Inside a fogger's housing a vacuum blower is held between rubber gaskets, so that its vibration doesn't reach the plastic. A further ring supports the fan shell from behind, inside the rear gasket.

All diameters share the blower's axis.
- Front neighbour: the shell's flat steel rear face.
- Rear neighbour: a plastic support ring on the cover, 117 mm mean diameter and about 2 mm wide, 4.3 mm from the shell with the cover screwed on.
- Outside: the rubber gasket's soft bore, 120 mm.
- Inside: keep 100 mm open for the intake air.
- Load: air pressure pushes the blower rearwards with about 260 N, shared with the gasket.
- The ring must stay in place while the cover is fitted, and take up moulding tolerances.
- Environment: filtered room air, 5 to 40 °C.
- One per unit, 10,000 a year.

The gap of 4.3 mm changes with the mouldings, and the blower mustn't touch anything hard. A soft ring that starts thicker than the gap answers both. It is cut from dense foam sheet, 6 mm thick, and the cover squeezes it by 1.7 mm, or 28%. Solid rubber squeezed that far would load the cover much harder.

The outside is 121 mm, 1 mm more than the gasket's bore. The ring wedges itself in there and stays put until the cover is on, without glue.

The bore is 104 mm, clear of the intake air. That leaves a web 8.5 mm wide, with the cover's support ring wholly on it. The web is wider than the sheet is thick, so a steel-rule die cuts it cleanly and no mould is needed. How much the foam sets after long running is to be tested.

The part in OpenSCAD (millimetres):

```openscad
// Spacer.

$fn = 360;

gasket_bore = 120;
spacer = [gasket_bore + 1, gasket_bore - 16, 6];

eps = 0.01;

module make_ring(outside, bore, thickness) {
    difference() {
        cylinder(d = outside, h = thickness);
        translate([0, 0, -eps])
            cylinder(d = bore, h = thickness + 2 * eps);
    }
}

make_ring(spacer[0], spacer[1], spacer[2]);
```
